- Joins two plates of a trolley hitch and houses the spring that pushes the coupling pin down.
- Heights are from the top face of the lower plate. The upper plate's underside is at 87 mm.
- Both plates end in a round nose of 26 mm radius about the pin's axis.
- The pin is 22 mm across up to a shoulder, which stands at 7 mm when down and at 62 mm when lifted.
- The spring, 21 mm outside, stands on that shoulder and pushes against the upper plate.
- Whoever couples a trolley must see from either side where the pin stands.
- Lifting takes up to 50 N. A hard tug may put 250 N on the upper plate.
- Dusty halls. Yearly need: 150.

The bore has to pass pin and spring even with paint inside. At 24 mm it leaves 1 mm round the pin and 1.5 mm round the spring. The outside is 32 mm, so the plates stand out at least 10 mm all round and give the weld a ledge.

A tug of 250 N is nothing for a 4 mm wall, so stock tube in S235, sawn to 87 mm, is enough.

Each side has a slot 8 mm wide, from 5 to 69 mm up. The pin's shoulder moves between 7 and 62 mm, so it can be seen over its whole travel. The slots stop short of both ends and leave closed rings for the welds. They also let dust out.

CAD program (build123d, mm):

```python
"""Hitch tube."""

from build123d import *

JAW_T = 15
JAW_Z = (153, 203, 305)
HITCH_TUBE_D = 32
HITCH_TUBE_WALL = 4
HITCH_WINDOW, HITCH_WINDOW_H = (64, 8), 37  # length, width; its middle above the tube's foot
WAYS = {"x": Vector(1, 0, 0), "y": Vector(0, 1, 0), "z": Vector(0, 0, 1)}
CUT = Mode.SUBTRACT


def plane_at(axis, level):
    """Across x the sketch reads (y, z), across y (x, z), across z (x, y)."""
    return {"x": Plane.YZ.offset(level), "y": Plane.XZ.offset(-level), "z": Plane.XY.offset(level)}[axis]


def span(half):
    return -half, half


def rounds(axis, levels, diameter, places=((0, 0),), mode=Mode.ADD):
    with BuildSketch(plane_at(axis, min(levels))) as sketch:
        with Locations(*places):
            Circle(diameter / 2)
    extrude(sketch.sketch, abs(levels[1] - levels[0]), dir=WAYS[axis], mode=mode)


def holes(axis, levels, diameter, places=((0, 0),)):
    rounds(axis, levels, diameter, places, CUT)


def slots(axis, levels, length, width, places, turn=0):
    with BuildSketch(plane_at(axis, min(levels))) as sketch:
        with Locations(*places):
            SlotOverall(length, width, rotation=turn)
    extrude(sketch.sketch, abs(levels[1] - levels[0]), dir=WAYS[axis], mode=CUT)


levels = 0, JAW_Z[2] - JAW_Z[1] - JAW_T
with BuildPart() as tube:
    rounds("z", levels, HITCH_TUBE_D)
    holes("z", levels, HITCH_TUBE_D - 2 * HITCH_TUBE_WALL)
    slots("y", span(HITCH_TUBE_D), *HITCH_WINDOW, [(0, HITCH_WINDOW_H)], 90)

result = tube.part
```
